A paste pump hangs on the right side of a kitchen machine. Design the box that carries pump and motor; a separate 1.2 mm cover closes its top and right side. Origin: pump axis on the box's front face, x right, y rear, z up.

- Casing face at x −55: M4 screws at y 32 and 167, z −13 and 34; a 20 mm cable hole at y 142, z 1.
- Pump head in front: M5 screws at (±28, ±30), 4 mm pins at (±33, 0).
- Motor behind: 36 mm across, 115 mm long, 22 mm boss, four M3 on a 28 mm circle, at 45° to the axes.
- Cover, inside faces at x 44.8 and z 49.8: M4 screws on its side at y 12, 63, 105, 180 (z −35, −29, −29, −35), on top at x −21 and 28, y 177.

Room: y 0 to 200, z down to −50. It carries 2 kg and 3.3 N m. Splashes; 500 a year.

I fold one blank of 2 mm DC01 into a tray: floor, front, rear and a tall left wall, with a 26 mm lip on the right. The rear wall turns forward at the top. The right and top stay open, so the motor goes in from the side, and the cover closes both. The corners are left open and need no welding. If front and rear wall were only as wide as their bends, they would end 5 mm short of casing and cover, and splashes would reach the motor through these slots. So both walls are 4 mm wider at each side from z −40 to 43, clear of the bends, which leaves gaps of 1 mm. Above and below them, holes of some 5 by 7 mm stay open at the corners; they lie to the side of the motor, so what drips in there falls past it.

Pump and motor bolt to opposite faces of the front wall. Their holes are drilled and reamed in one jig, which keeps pump and motor shaft in line. The two pins take the torque.

The tall wall hangs on the casing. 20 N at 55 mm is 1.1 N m, and the box's own 0.9 kg adds 9 N at 39 mm, or 0.35 N m; over screw rows 47 mm apart that is 31 N of pull, shared by two M4 screws.

The lip and the top flange carry clinch nuts for the cover, as 2 mm is thin for threads that are often undone. The steel is tumbled and powder coated against splashes. The pin holes and the hole for the motor's boss are plugged for that, as a coat of 0.07 mm would close the 4.02 mm pin holes to 3.88 mm. It would close the clinch nuts' 5.4 mm holes too, so the nuts are pressed in before coating and their threads plugged.

The model, in FreeCAD:

```python
"""Motor box, drawn in the machine's coordinates: the brief's origin lies at x 212, y 128, z 261."""

import FreeCAD as App
import Part
from FreeCAD import Vector
from math import cos, radians, sin, sqrt

HALF = 157
SHEET = 1.2
DOWEL_FIT = 0.02


def polar(r, angle, about=(0, 0)):
    return about[0] + r * cos(radians(angle)), about[1] + r * sin(radians(angle))


SMALL_MOTOR = dict(boss=22, pcd=28)
PUMP_X, PUMP_Y, PUMP_Z = 212, 94, 261  # middle of the chamber, on the head's face
HEAD_T = 34
HEAD_SCREWS, HEAD_DOWELS = [(x, z) for x in (-28, 28) for z in (-30, 30)], [(-33, 0), (33, 0)]
BOX_X, BOX_Y, BOX_Z, BOX_T = 258, (PUMP_Y + HEAD_T, 320), (214, 312), 2
BOX_SIDE_SCREWS, BOX_TOP_SCREWS = [(140, 226), (191, 232), (233, 232), (308, 226)], [(191, 305), (240, 305)]
BOX_MOUNTS, BOX_CABLE = [(y, z) for y in (160, 295) for z in (248, 295)], (270, 262)


def at_z(z):
    return App.Placement(Vector(0, 0, z), App.Rotation())


def at_y(y, x=0, z=0):
    """Placement with coordinates x, z that looks toward the front."""
    return App.Placement(Vector(x, y, z), App.Rotation(Vector(1, 0, 0), 90))


def at_x(x):
    """Placement with coordinates y, z that looks toward the right."""
    return App.Placement(Vector(x, 0, 0), App.Rotation(Vector(1, 1, 1), 120))


def outline(points):
    """A closed polygon with square corners; the third number rounds that corner."""
    corners = [Vector(x, y, 0) for x, y, r in points]
    joints = []
    for k, p in enumerate(corners):
        r = points[k][2]
        u = (corners[k - 1] - p).normalize()
        v = (corners[(k + 1) % len(corners)] - p).normalize()
        joints.append((p + u * r, p + (u + v) * (r * (1 - sqrt(0.5))), p + v * r))
    edges = []
    for k, (start, middle, end) in enumerate(joints):
        edges.append(Part.LineSegment(joints[k - 1][2], start).toShape())
        if points[k][2]:
            edges.append(Part.Arc(start, middle, end).toShape())
    return Part.Face(Part.Wire(edges))


def raise_from(face, plane, amount):
    """Extrudes a face that was drawn on XY from that plane, along its normal."""
    return face.extrude(Vector(0, 0, amount)).transformed(plane.toMatrix())


def drill(points, d, plane, depth):
    """Holes into the face at that plane."""
    return [Part.makeCylinder(d / 2, depth, Vector(x, y, -depth)).transformed(plane.toMatrix()) for x, y in points]


def folded(path, t):
    """Section of a bent sheet. path follows one face, and the metal lies on its left; bends are square, t inside."""
    path = [Vector(x, y, 0) for x, y in path]
    ways = [(b - a).normalize() for a, b in zip(path, path[1:])]
    near, far = [], []
    for k, p in enumerate(path):
        a, b = ways[max(k - 1, 0)], ways[min(k, len(ways) - 1)]
        side, shift = round(a.cross(b).z), (a + b) * (t / (1 + a.dot(b)))
        near.append((p.x, p.y, {0: 0, 1: 2 * t, -1: t}[side]))
        far.append((p.x - shift.y, p.y + shift.x, {0: 0, 1: t, -1: 2 * t}[side]))
    return outline(near + far[::-1])


def motor_screws(motor, about=(0, 0)):
    return [polar(motor["pcd"] / 2, a, about) for a in (45, 135, 225, 315)]


def make_motor_box():
    """A tray: the tall wall hangs on the casing, the front carries motor and pump head."""
    t, (y0, y1), (z0, z1) = BOX_T, BOX_Y, BOX_Z
    left, right, top = HALF, BOX_X - SHEET, z1 - SHEET
    lengthwise = folded([(y1 - 25, top - t), (y1 - t, top - t), (y1 - t, z0 + t), (y0 + t, z0 + t), (y0 + t, top)], t)
    crosswise = folded([(right - t, z0 + 26), (right - t, z0 + t), (left + t, z0 + t), (left + t, top)], t)
    box = raise_from(lengthwise, at_x(left + 2 * t + 1), right - left - 4 * t - 2)
    sheets = [raise_from(crosswise, at_y(y1 - 2 * t - 1), y1 - y0 - 4 * t - 2)]
    for y in (y0, y1 - t):  # between their bends, front and rear wall reach to 1 mm from casing and cover, against splashes
        sheets.append(Part.makeBox(right - left - 2, t, z1 - z0 - 15, Vector(left + 1, y, z0 + 7)))
    box = box.fuse(sheets).removeSplitter()

    front = at_y(y0, PUMP_X, PUMP_Z)
    holes = drill([(0, 0)], SMALL_MOTOR["boss"] + 0.1, front, t)
    holes += drill(HEAD_DOWELS, 4 + DOWEL_FIT, front, t)
    holes += drill(motor_screws(SMALL_MOTOR), 3.3, front, t)
    holes += drill(HEAD_SCREWS, 5.5, front, t)
    holes += drill(BOX_MOUNTS, 4.5, at_x(left + t), t)
    holes += drill([BOX_CABLE], 20, at_x(left + t), t)
    holes += drill(BOX_SIDE_SCREWS, 5.4, at_x(right), t)
    holes += drill(BOX_TOP_SCREWS, 5.4, at_z(top), t)
    return box.cut(holes).removeSplitter()


result = make_motor_box()
Part.show(result)
```
